The rider's folding platform on a pallet stacker needs a cross member to rest on. Sizes run from the platform's hinge axis; "ahead" is away from the truck.

- It spans two cheeks whose inner faces are 450 mm apart.
- Platform down: three ribs, at mid-width and 115 mm either side, lie with their undersides 28 mm below the axis. A 130 kg rider may stand 290 mm ahead.
- Platform folded: the ribs' heels stop 35 mm ahead of the axis, between 22 and 35 mm below it.
- A scanner bracket sits on a front face 65 mm ahead, held by two M6 screws 50 mm below the axis, 127 and 163 mm right of the middle.
- It also carries a towing eye in front and two spring lugs underneath.
- Room for the beam itself ends 125 mm below the axis, just above the springs' lower eyes.
- 150 a year.

One channel does both stop jobs. It is folded from 4.76 mm S235, 87 mm high with 30 mm flanges that point back to the truck. The top flange's upper face lies 28 mm below the hinge and takes the ribs when the platform is down. The same flange's edge, 35 mm ahead, stops their heels when it is folded.

That flange is flat up to its bend, 54 mm ahead, so the rider's weight is levered up: 1,275 N x 290 / 54 mm = 6.8 kN. Even if all of it pressed at mid-span, 6.8 kN x 450 / 4 over about 13,900 mm³ gives 55 MPa.

The web faces forward, so the scanner bracket and towing eye get a flat face. The bracket's two M6 threads are tapped straight into it. The beam is cut 450 mm long to fit between the cheeks, and its bends have a 6 mm inner radius.

CAD program (build123d, mm):

```python
"""Step beam, placed as on the truck: x points ahead, y to the left, z up from the floor. The hinge axis lies at x = 700, z = 215."""

import math
from build123d import *

X, Y, Z = Vector(1, 0, 0), Vector(0, 1, 0), Vector(0, 0, 1)
CUT = Mode.SUBTRACT
T3 = 3.04
T5 = 4.76
T8 = 7.94
T16 = 15.88
BEND_R = {T3: 4, T5: 6, T8: 12, T16: 48}
HINGE_X, HINGE_Z, STEP_Y, STEP_LOW, STEP_FRONT = 700, 215, 225, 100, 765
RIB_DEPTH = 28
RIB_HEEL = 35
BEAM_PATH = [(HINGE_X + RIB_HEEL, STEP_LOW), (STEP_FRONT, STEP_LOW), (STEP_FRONT, HINGE_Z - RIB_DEPTH), (HINGE_X + RIB_HEEL, HINGE_Z - RIB_DEPTH)]
SCANNER_HALF = 38
SCANNER_EYE = 88
MOUNT_Z = 56
STRAP_SCREWS = (32, 68)
CORNER_SCAN_Z = 122
NOSE_Y = -57
NOSE_SCAN_Z = 197
NOSE_SIDE = NOSE_Y - SCANNER_HALF
CORNER_STRAP_Z, NOSE_STRAP_Z = (z - SCANNER_EYE + MOUNT_Z for z in (CORNER_SCAN_Z, NOSE_SCAN_Z))
NOSE_SCREWS = [(NOSE_SIDE - y, NOSE_STRAP_Z) for y in STRAP_SCREWS]


def at_x(x):
    """Sketch plane across x, with coordinates (y, z)."""
    return Plane.YZ.offset(x)


def at_y(y):
    """Sketch plane across y, with coordinates (x, z)."""
    return Plane.XZ.offset(-y)


def at_z(z):
    return Plane.XY.offset(z)


def outline(*corners, mode=Mode.ADD):
    """Adds a closed outline to the open sketch. A corner is (u, v) or (u, v, radius)."""
    area = sum(a[0] * b[1] - b[0] * a[1] for a, b in zip(corners, corners[1:] + corners[:1]))
    with BuildSketch() as figure:
        Polygon(*[c[:2] for c in corners[::1 if area > 0 else -1]], align=None)
        for u, v, *radius in corners:
            if radius and radius[0]:
                fillet(figure.vertices().sort_by_distance((u, v, 0))[0], radius[0])
    add(figure.sketch, mode=mode)


def strip(path, t, r):
    """Adds the section of a bent strip to the open sketch: t thick, left of the path, with inner radius r."""
    points = [Vector(*p) for p in path]
    ways = [(b - a).normalized() for a, b in zip(points, points[1:])]
    right, left = [], []
    for p, a, b in zip(points, [ways[0], *ways], [*ways, ways[-1]]):
        turn = a.cross(b).Z
        q = p + Z.cross(a + b) * (t / (1 + a.dot(b)))
        right.append((p.X, p.Y, r + t if turn > 1e-6 else r if turn < -1e-6 else 0))
        left.append((q.X, q.Y, r if turn > 1e-6 else r + t if turn < -1e-6 else 0))
    outline(*right, *reversed(left))


def boss(axis, spots, d, a, b, mode=Mode.ADD):
    """Round bosses along X, Y or Z, from a to b."""
    with BuildSketch(at_x(a) if axis == X else at_y(a) if axis == Y else at_z(a)) as rounds:
        with Locations(*spots):
            Circle(d / 2)
    extrude(rounds.sketch, abs(b - a), dir=axis * math.copysign(1, b - a), mode=mode)


def bore(axis, spots, d, a, b):
    boss(axis, spots, d, a, b, CUT)


with BuildPart() as beam:
    with BuildSketch(at_y(0)):
        strip(BEAM_PATH, T5, BEND_R[T5])
    extrude(amount=STEP_Y, both=True)
    bore(X, NOSE_SCREWS, 6, STEP_FRONT - T5, STEP_FRONT)

result = beam.part
```
